- Joins the reducer's output in a robot wrist to the next link. Datum: the face on which that link seats, z = 0, with z toward the reducer.
- Next link: spigot 65.92 mm across, 11.5 long, 56 bore; six radial M3 threads at z = 8.6, evenly spaced; a 2 mm dowel at radius 30.5, midway between two of them; a 66 × 1.5 O-ring at the spigot's root.
- Reducer output: 50 mm ring with a 35.6 mm bore, face at z = 16, eight M3 threads on a 44 mm circle, grease inside.
- Motor shaft: 15 mm nose ending at z = 14, on a 15 × 21 × 3 seal.
- Cable tube: 12.46 mm seat through the centre, bonded.
- Housing: 74 mm bore and 79 mm outside, beginning at z = 12.5. A rubber ring fills the gap down to z = 4 and grips 73 mm.
- Peak torque 28 N·m, bending about 20 N·m.
- Splash outside. 4,500 pieces a year.

Everything here is round and has to be concentric, so I turn it from 6061-T6 in two chuckings and drill it afterwards. The visible band is powder coated.

On the link's side a skirt with a 66 mm bore, 12 deep, takes the spigot. Its 3.5 mm wall has room for countersunk M3 heads under the rubber ring. A 2.1 mm chamfer at the mouth squeezes the O-ring into the spigot's root. The outside is 79 mm up to z = 4, flush with the housing, then 73 mm, which turns in the housing's bore with 0.5 mm to spare.

The floor is 4 mm thick at the output screws. At 28 N·m each of the eight holds 28 / 0.022 / 8 = 159 N. A recess 2 mm deep and 50.04 wide centres the flange on the reducer's ring.

A groove inside the screw circle takes a 36.5 × 1 O-ring, so grease can't creep out along the screws. The shaft's seal sits in a 21 mm recess at the centre.

The model, in FreeCAD:

```python
"""Small flange."""

import math
import FreeCAD as App
import Part
from FreeCAD import Vector

barrel_d = 79
band_z = -53.5  # the flange's white band begins
flange_z = -57.5  # the face that the next link seats on
spigot_d = 66
spigot_bore = 56
skirt_d = 73
screw_m = 3  # skirt, reducer and output screws
skirt_screws = 6
skirt_screw_z = 8.6  # from the seating face, under the seam ring; the heads go in past the barrel's mouth
dowel_d = 2
disc = 4  # the output flange's floor
spline_d = 50  # circular spline
output_r = 22
output_screws = 8
output_ring = (36.5, 1)  # O-ring in the flange, between the reducer's grease and the output screws: bore, cord
nose_seal = (15, 21, 3)  # in the flange, on the shaft's nose: bore, outside, width
tube_d = 12
EDGE, LEAD_IN = 0.5, 0.3  # lead-in chamfers, large and small
PLAY = 0.04  # off a spigot or pilot
SKIRT_L = 12
DOWEL_IN = 4
SINK = 0.2  # countersunk heads lie under a round face
RECESS = 2  # the flange's pilot over the circular spline
SHAFT_GAP, NOSE_GAP = 1, 0.5  # between the flange and the wave generator; before and behind the nose seal
GROOVES = {1.5: (2, 1.15), 1: (1.4, 0.75)}
CRUSH = 2.1  # a skirt's chamfer squeezes the O-ring at the spigot's root by 18 %
radius = barrel_d / 2
skirt_angles = [360 * (k + 0.5) / skirt_screws for k in range(skirt_screws)]
dowel_r = (spigot_d + spigot_bore) / 4
recess = nose_seal[2] - SHAFT_GAP + NOSE_GAP  # the nose seal's seat in the flange
METRIC = {2.5: (0.45, 2.9, 4.5), 3: (0.5, 3.4, 5.5), 4: (0.7, 4.5, 7), 6: (1, 6.6, 10), 8: (1.25, 9, 13)}

ORIGIN, Y, Z = Vector(0, 0, 0), Vector(0, 1, 0), Vector(0, 0, 1)


def chamfered(points):
    """A closed profile as plain corners; a third number on a corner is its chamfer."""
    out = []
    for k, p in enumerate(points):
        if len(p) == 2:
            out.append(tuple(p))
            continue
        for q in (points[k - 1], points[(k + 1) % len(points)]):
            f = p[2] / math.dist(p[:2], q[:2])
            out.append((p[0] + f * (q[0] - p[0]), p[1] + f * (q[1] - p[1])))
    return out


def round_piece(points):
    """A round piece from half of its section, as (radius, z) corners."""
    corners = [Vector(r, 0, z) for r, z in chamfered(points)]
    half = Part.Face(Part.makePolygon(corners + corners[:1]))
    return half.revolve(ORIGIN, Z, 360)


def around(shape, angles):
    """Copies of a shape, turned about the z axis."""
    return [shape.rotated(ORIGIN, Z, a) for a in angles]


def sink_d(m, under=0):
    return 2.24 * m + 2 * under


def skirt_holes():
    """The countersunk holes and the dowel's hole of a skirt whose face lies on z = 0."""
    r, top = METRIC[screw_m][1] / 2, sink_d(screw_m, SINK) / 2
    sunk = round_piece([(0, 0.05), (top + 0.05, 0.05), (r, r - top), (r, -6), (0, -6)])
    sunk.rotate(ORIGIN, Y, 90)
    sunk.translate(Vector(skirt_d / 2, 0, skirt_screw_z))
    depth = DOWEL_IN + 0.6
    dowel = round_piece([(0, 0), (dowel_d / 2, 0), (dowel_d / 2, depth), (0, depth + 0.3 * dowel_d)])
    dowel.translate(Vector(dowel_r, 0, SKIRT_L))
    return around(sunk, skirt_angles) + [dowel]


def flange_profile():
    """From the centre hole round the skirt to the reducer's side; the seating face lies on z = 0."""
    band, face, hole, pilot = band_z - flange_z, SKIRT_L + disc, (tube_d + 0.5) / 2, (spline_d + PLAY) / 2
    seal = nose_seal[1] / 2
    return [(hole, SKIRT_L, 0.3), (spigot_d / 2, SKIRT_L), (spigot_d / 2, 0, CRUSH), (radius, 0, EDGE), (radius, band), (skirt_d / 2, band),
            (skirt_d / 2, face + RECESS, EDGE), (pilot, face + RECESS, EDGE), (pilot, face), (seal, face, LEAD_IN), (seal, face - recess), (hole, face - recess)]


def output_groove():
    """Bore, outside and depth of the O-ring's groove in the face that bears on the circular spline."""
    middle, (width, depth) = sum(output_ring), GROOVES[output_ring[1]]
    return middle - width, middle + width, depth


(bore, outside, depth), face = output_groove(), SKIRT_L + disc
part = round_piece(flange_profile())
groove = round_piece([(bore / 2, face - depth), (outside / 2, face - depth), (outside / 2, face), (bore / 2, face)])
part = part.cut(groove)
for hole in skirt_holes():
    part = part.cut(hole)
screw_hole = Part.makeCylinder(METRIC[screw_m][1] / 2, disc + 2, Vector(output_r, 0, SKIRT_L - 1))
for hole in around(screw_hole, [360 * (k + 0.5) / output_screws for k in range(output_screws)]):
    part = part.cut(hole)

result = part
Part.show(result)
```
